An actuator's piston must slide without turning. Two of these pieces, on opposite sides of it, run in grooves of the aluminium barrel. Distances are from the piston's axis.

- Piston: 40.2 mm across. Each pocket is 32 x 8 mm with fully round ends, its floor at 15.5 mm, with two M2.5 threads 9 mm apart along its length.
- Barrel groove: 8.3 mm wide, floor at 22.5 mm, corners rounded by 0.4 mm. The bore's radius is 20.5 mm.
- Torque on the pair: 0.32 N m continuous and 0.64 N m peak at up to 250 mm/s, and 40 N m at standstill if a fitter tightens the tool without holding the rod.
- Twist of the piston: under 1 degree either way.
- No lubrication is assured.
- 1,200 a year; they wear and must be replaceable.

The 40 N m misuse sets the size of the flanks. The key is 6.7 mm high, so its top lies at 22.2 mm, 0.3 mm off the groove's floor. About 1.6 mm of flank then bears over the 24 mm straight length. Two such flanks at 21 mm radius see 25 MPa, against a yield of about 65 for acetal. At 0.32 N m and 250 mm/s the PV is 0.05 MPa m/s, half what dry acetal stands.

The key is 7.95 mm wide. It drops into its pocket with 0.05 mm of play, and has 0.35 mm in the groove, which allows about 0.5 degree of twist each way.

Two counterbored holes take M2.5 cap screws. They leave 3.5 mm of plastic under the heads and sink them 0.7 mm below the top.

Keys are milled from strip; 1,200 a year do not justify a mould. The 0.2 mm edge chamfers keep clear of the groove's rounded corners.

CAD program (FreeCAD, mm):

```python
"""Guide key. z = 0 is its underside, on the pocket's floor 15.5 mm from the piston's axis; z points away from that axis."""

import FreeCAD as App
import Part
from FreeCAD import Vector

CLEARANCE = {2: 2.4, 2.5: 2.9, 3: 3.4, 4: 4.5}
COUNTERBORE = {2.5: 4.8, 4: 7.4}
KEY_W = 8
KEY_L = 32
KEY_H = 6.7
KEY_PLAY = 0.05
KEY_EDGE = 0.2
KEY_M = 2.5
KEY_SCREW_PITCH = 9
KEY_SEAT = 3.5

r = (KEY_W - KEY_PLAY) / 2
end = (KEY_L - KEY_PLAY) / 2
x = end - r
slot = Part.Wire([
    Part.LineSegment(Vector(-x, -r, 0), Vector(x, -r, 0)).toShape(),
    Part.Arc(Vector(x, -r, 0), Vector(end, 0, 0), Vector(x, r, 0)).toShape(),
    Part.LineSegment(Vector(x, r, 0), Vector(-x, r, 0)).toShape(),
    Part.Arc(Vector(-x, r, 0), Vector(-end, 0, 0), Vector(-x, -r, 0)).toShape(),
])
key = Part.Face(slot).extrude(Vector(0, 0, KEY_H))
key = key.makeChamfer(KEY_EDGE, [e for e in key.Edges if abs(e.CenterOfMass.z - KEY_H / 2) > KEY_H / 4])

for sx in (-KEY_SCREW_PITCH / 2, KEY_SCREW_PITCH / 2):
    hole = Part.makeCylinder(CLEARANCE[KEY_M] / 2, KEY_H + 2, Vector(sx, 0, -1))
    counterbore = Part.makeCylinder(COUNTERBORE[KEY_M] / 2, KEY_H - KEY_SEAT + 1, Vector(sx, 0, KEY_SEAT))
    key = key.cut(hole).cut(counterbore)

result = key
Part.show(result)
```
